Pet hair creeps up the shafts of the robot's side brushes and into their bearings. Design a ring that blocks it.

Take the lower end of the fixed bearing spigot as datum. The spigot is 10 mm across and the plastic shaft in it 5.9 mm. The brush's central boss, 8.6 mm across, faces the spigot 1.0 mm below; round it the brush is hollow to 22.6 mm. The shaft has end play: from there the brush can sink 0.1 mm and rise 0.3 mm. The brush turns at 190 rpm with 0.03 N m to spare for everything, so drag must be slight. The ring has to go on by hand before the brush and come off with it for cleaning. There is no lubrication. 120,000 a year.

The gap is 1.0 mm and closes on a turning face, so the ring must be soft and give way without gripping. Felt does that dry, traps fine dust and is cut from sheet in one stroke.

At 1.1 mm thick it would be squeezed by only 0.1 mm, and the brush sinks by as much under its own weight. The felt would then merely touch, and any tolerance would leave a slit for hair. So it is 1.5 mm thick, which leaves a squeeze of 0.4 mm with the brush down. Even if the felt then presses with 0.1 N/mm² on the 30 mm² of the boss, that is 3 N; it drags with 0.3 x 3 N x 3.7 mm = 3.3 N mm, and the shaft's thrust face adds about 2.3 N mm. Together that is under a fifth of the 0.03 N m. The 6 mm hole slips over the 5.9 mm shaft by hand.

The outside is 13 mm, so the ring stands 1.5 mm past the spigot all round. Hair that comes in over the brush's rim meets felt before it reaches the joint. There are still nearly 5 mm to the brush's inner wall, so the edge never rubs.

The model, in CadQuery:

```python
"""Felt washer. z = 0 is its underside, which lies on the brush's boss, 1.0 mm below the spigot's end; z points up."""

import cadquery as cq

BRUSH_SHAFT_D = 6.0

# drawn free; the brush squeezes it to 1.1 mm or less
result = cq.Workplane("XY").circle(13 / 2).circle(BRUSH_SHAFT_D / 2).extrude(1.5)
```
